- Closes the open end of a drone's motor pod and carries a lamp there.
- Datum: the pod's axis; x outward from the motor's axis, z up.
- Pod: a clamp with a 40.1 mm bore, whose end face is at x = 45. The arm tube inside it, 40 mm h9, stops at x = 26. Two M3 screws enter from the sides at x = 39, through clearance holes.
- Power leads, 17 mm wide in all, come out of the tube and turn upward round x = 34. They must not chafe.
- Lamp board: 34 mm across, with its back at x = 51.5 and a two-pin header in the middle. Two 2.2 mm screws at z = ±11 come from behind, pass the board and hold the lens.
- Lens: rim of 46 mm outside and 40.4 inside, seated at x = 47. Rain must not get past it.
- The lamp is fitted last, and comes out for service.
- 600 a year.

Nearly every face here is round and on one axis, so I turn the holder from 6061 in two chuckings and mill a single notch.

Its spigot is 39.86 mm, 0.24 less than the bore, and so slides in even after the clamp has been tightened on its tube. A flange of 46 mm, 2 mm thick, stops it against the clamp and seats the lens. In front, a 40 mm nose enters the lens. A groove turned down to 38 mm holds a 1.5 mm O-ring, which the lens squeezes to 1.2 mm.

Behind, the spigot is hollowed to 30 mm, room for the lamp's lead and its slack. That leaves a 4.9 mm wall, enough thread for the two M3 side screws. The notch on top is 21 mm wide and runs to x = 41.5, so the power leads rise with 2 mm free on each side. That alone doesn't keep them from chafing: a lead that shakes against a sharp edge would be cut through to live copper. So the edges of the notch and of the hollow's mouth are rounded to 0.5 mm, and the spigot's rim with them, which also leads it into the clamp. Half of the notch's edges face inward, so a lollipop cutter rounds them in the same setting as the notch. A 10 mm hole through the floor takes the board's header, and two small ones the lens screws.

The model, in CadQuery:

```python
"""Lamp holder."""

import cadquery as cq

SIDES = (1, -1)
CLEAR = {2.2: 2.5, 2.5: 2.9, 3: 3.4, 4: 4.5, 5: 5.5, 6: 6.6}  # clearance holes, ISO 273 medium
HOLDER_EDGE_R = 0.5  # rounds the notch and the spigot's end, so that they can't cut the leads

TUBE_D = 40
TUBE_R = TUBE_D / 2  # turned to size, h9

POD_X = (-46, 45)
LAMP_SCREW_X = 39
LENS_R = 23
LENS_X = 47
HOLDER_X, HOLDER_FACE, HOLDER_CUP_R, HOLDER_R = 33, 51.5, 15, TUBE_R - 0.07  # its spigot slides into the clamp once that is pinched on the tube
HOLDER_NOTCH_X, HOLDER_NOTCH_W, HOLDER_NOTCH_Z, HOLDER_NOTCH_R = 41.5, 21, 10, 4  # the leads rise here
LAMP_SEAL_X = 48.2
LAMP_GROOVE = 2
LAMP_SEAL_BORE = 38
HOLDER_OUTSIDE = [(HOLDER_R, HOLDER_X), (HOLDER_R, POD_X[1]), (LENS_R, POD_X[1]), (LENS_R, LENS_X), (TUBE_R, LENS_X),
                  (TUBE_R, LAMP_SEAL_X), (LAMP_SEAL_BORE / 2, LAMP_SEAL_X), (LAMP_SEAL_BORE / 2, LAMP_SEAL_X + LAMP_GROOVE), (TUBE_R, LAMP_SEAL_X + LAMP_GROOVE),
                  (TUBE_R, HOLDER_FACE - 0.4), (TUBE_R - 0.4, HOLDER_FACE)]
HOLDER_INSIDE = [(HOLDER_CUP_R, HOLDER_X), (HOLDER_CUP_R, LENS_X), (5, LENS_X), (5, HOLDER_FACE)]
LAMP_SCREW_Z = 11


def half_section(outside, inside):
    """The outline that a turned piece is revolved from; points are (radius, place along the axis)."""
    return [(x, -r) for r, x in [*outside, *inside[::-1]]]


def holder_notch():
    return (
        cq.Workplane("XY", origin=(HOLDER_NOTCH_X - 15, 0, HOLDER_NOTCH_Z))
        .rect(30, HOLDER_NOTCH_W)
        .extrude(HOLDER_R)
        .edges("|Z")
        .fillet(HOLDER_NOTCH_R)
    )


holder = (
    cq.Workplane("XZ")
    .polyline(half_section(HOLDER_OUTSIDE, HOLDER_INSIDE))
    .close()
    .revolve(360, (0, 0, 0), (1, 0, 0))  # the surfaces' seam lies below, clear of the notch
    .cut(holder_notch())
)

notch = holder.edges("not |Z").edges(
    cq.selectors.BoxSelector(
        (HOLDER_X + 0.1, -HOLDER_NOTCH_W, HOLDER_NOTCH_Z),
        (HOLDER_NOTCH_X + 0.1, HOLDER_NOTCH_W, TUBE_R),
    )
)
holder = holder.edges("<X").add(notch).fillet(HOLDER_EDGE_R)

lamp_screws = cq.Workplane("XZ").center(LAMP_SCREW_X, 0).circle(3 / 2).extrude(HOLDER_R, both=True)
floor_screws = (
    cq.Workplane("YZ", origin=(HOLDER_FACE, 0, 0))
    .pushPoints([(0, side * LAMP_SCREW_Z) for side in SIDES])
    .circle(CLEAR[2.2] / 2)
    .extrude(LENS_X - HOLDER_FACE)
)

result = holder.cut(lamp_screws).cut(floor_screws)
```
